A welded glove box is open at both ends, and each end needs a stiff rim to which a removable end wall of 2 or 3 mm sheet is screwed over a gasket 2 mm thick when squeezed. Measured from the floor's underside and the middle of the depth, the box's outer section runs from -400 to 400 at the bottom and is 906 high, with its front leaning back 5.5°; floor and front are 3 mm stainless sheet, back and roof 2 mm, and the rim is welded to their ends. It must seal against 15 mbar either way, carry 60 kg hung 300 mm outside one wall, and hold the M6 stud of a 350 N gas spring 313 mm up the front's slope and 17 mm out from it; 24 are needed a year.

The rim has to be flat, weldable to stainless sheet and thick enough to take threads. I cut it in one piece from 5 mm stainless 304 by laser, so there are no corner joints under the gasket, then drill and tap it.

The ring reaches 30 mm outside the box's section for the gasket and screws, and 3 mm inside it, which covers the full ends of the floor and front sheets for welding.

Pressure is a small load: 0.0015 MPa on about 685 000 mm² is 1030 N. An even squeeze on the gasket sets the screws instead. I use 57 M5 threads on a line 17 mm outside the box, 57 to 63 mm apart. That is 18 N each from pressure. The hung load, 60 x 9.81 x 0.3 = 177 N m over 940 mm of height, adds about 190 N to the whole top row. The 5 mm of thread is one diameter. The gas spring's M6 thread lies in the front band.

The part in CadQuery (millimetres):

```python
"""End flange."""

import math
import cadquery as cq


def polar(r, degrees):
    return r * math.cos(math.radians(degrees)), r * math.sin(math.radians(degrees))


BOX_D = 800
BOX_H = 906
LEAN = 5.5
FLOOR_T = 3
RIM_W = 30
RIM_T = 5
RIM_SCREW_OUT = 17
STRUT_N = 17
STRUT_FOOT_V = 313

COS_LEAN, SIN_LEAN = polar(1, LEAN)


def on_front(v, n):
    """The y and z in the box of a place on its front."""
    return v * SIN_LEAN - n * COS_LEAN - BOX_D / 2, v * COS_LEAN + n * SIN_LEAN


def box_section(grow):
    def front(z):
        return (z * SIN_LEAN - grow) / COS_LEAN - BOX_D / 2, z
    return [front(-grow), (BOX_D / 2 + grow, -grow), (BOX_D / 2 + grow, BOX_H + grow), front(BOX_H + grow)]


def rim_screws():
    line = box_section(RIM_SCREW_OUT)
    return [(a[0] + (b[0] - a[0]) * k / n, a[1] + (b[1] - a[1]) * k / n) for a, b, n in zip(line, line[1:] + line[:1], (14, 15, 13, 15)) for k in range(n)]


thick = RIM_T
inside = -FLOOR_T
hole = 5
strut = 6

opening = cq.Workplane("YZ").polyline(box_section(inside)).close().extrude(thick, both=True)
screws = cq.Workplane("YZ").pushPoints(rim_screws()).circle(hole / 2).extrude(thick, both=True)
strut_hole = cq.Workplane("YZ").pushPoints([on_front(STRUT_FOOT_V, STRUT_N)]).circle(strut / 2).extrude(thick, both=True)

ring = (
    cq.Workplane("YZ")
    .polyline(box_section(RIM_W))
    .close()
    .extrude(thick / 2, both=True)
    .edges("|X")
    .fillet(5)
    .cut(opening)
    .cut(screws)
    .cut(strut_hole)
)

result = ring
```
